Each battery of the drone drops through an opening in the 3 mm upper deck and rests on a floor hung below it. The deck's edge round the opening is weak and needs a stiffener on top, which also spreads the pull of the floor's four posts.

From the opening's centre: it is 148 mm by 186 mm with 4 mm corners. The posts' 3.4 mm deck holes are at 79 mm across and 52 mm along, on both sides. Slots for the battery strap begin 85 mm out on both short-axis sides and must stay open. The battery is 144 x 182 mm and goes in and out by hand. With its 5.25 kg at 2 g, the four posts pull 103 N together. It lives outdoors. Make 120 a year.

A closed flat ring does both jobs. It doubles the deck's thickness all round the opening, and each post's screw clamps ring and deck together. I rout it from 3 mm laminate sheet. The load is only 26 N a screw, and a flat part needs nothing but a profile, four holes and broken edges.

The inside repeats the deck's 148 x 186 mm opening with the same 4 mm corners, so the battery meets no step. The outside is 168 x 214 mm. Across the opening that makes strips 10 mm wide, which end at 84 mm, 1 mm short of the strap slots. The screw holes run down the middle of these strips, with 3.3 mm of laminate on each side. Along the opening nothing is in the way, and the strips are 14 mm wide. The outer corners are rounded to 8 mm, as hands pass them at every battery change. Left square, the routed upper edges could cut a hand or chafe the battery, which has only 2 mm of room on each side. So both upper edges, inside and outside, have a 0.5 mm chamfer. That leaves the narrow strips a flat top 9 mm wide, and the screws' 5.7 mm heads lie wholly on it.

CAD program (FreeCAD, mm):

```python
"""Well frame."""

import FreeCAD as App
import Part
from FreeCAD import Vector

SHEET = 3
CLEAR = {2.5: 2.9, 3: 3.4, 4: 4.5, 5: 5.5}
WELL = (148, 186)
WELL_FRAME = (168, 214)
WELL_SCREW = (79, 52)
WELL_EDGE = 0.5  # chamfer on both upper edges, where hands and the battery pass


def quartered(x, y):
    return [(x, y), (-x, y), (-x, -y), (x, -y)]


def rounded_plate(width, length, radius):
    """Plate centred on the z axis, with rounded corners."""
    plate = Part.makeBox(width, length, SHEET, Vector(-width / 2, -length / 2, 0))
    corners = [e for e in plate.Edges if e.BoundBox.ZLength > SHEET / 2]
    return plate.makeFillet(radius, corners)


def drill(shape, d, points):
    """Through holes along z."""
    holes = [Part.makeCylinder(d / 2, SHEET + 2, Vector(x, y, -1)) for x, y in points]
    return shape.cut(holes)


frame = rounded_plate(*WELL_FRAME, 8).cut(rounded_plate(*WELL, 4))
upper_edges = [e for e in frame.Edges if e.CenterOfMass.z > SHEET - 0.01]
frame = frame.makeChamfer(WELL_EDGE, upper_edges)
frame = drill(frame, CLEAR[3], quartered(*WELL_SCREW))

result = frame
Part.show(result)
```
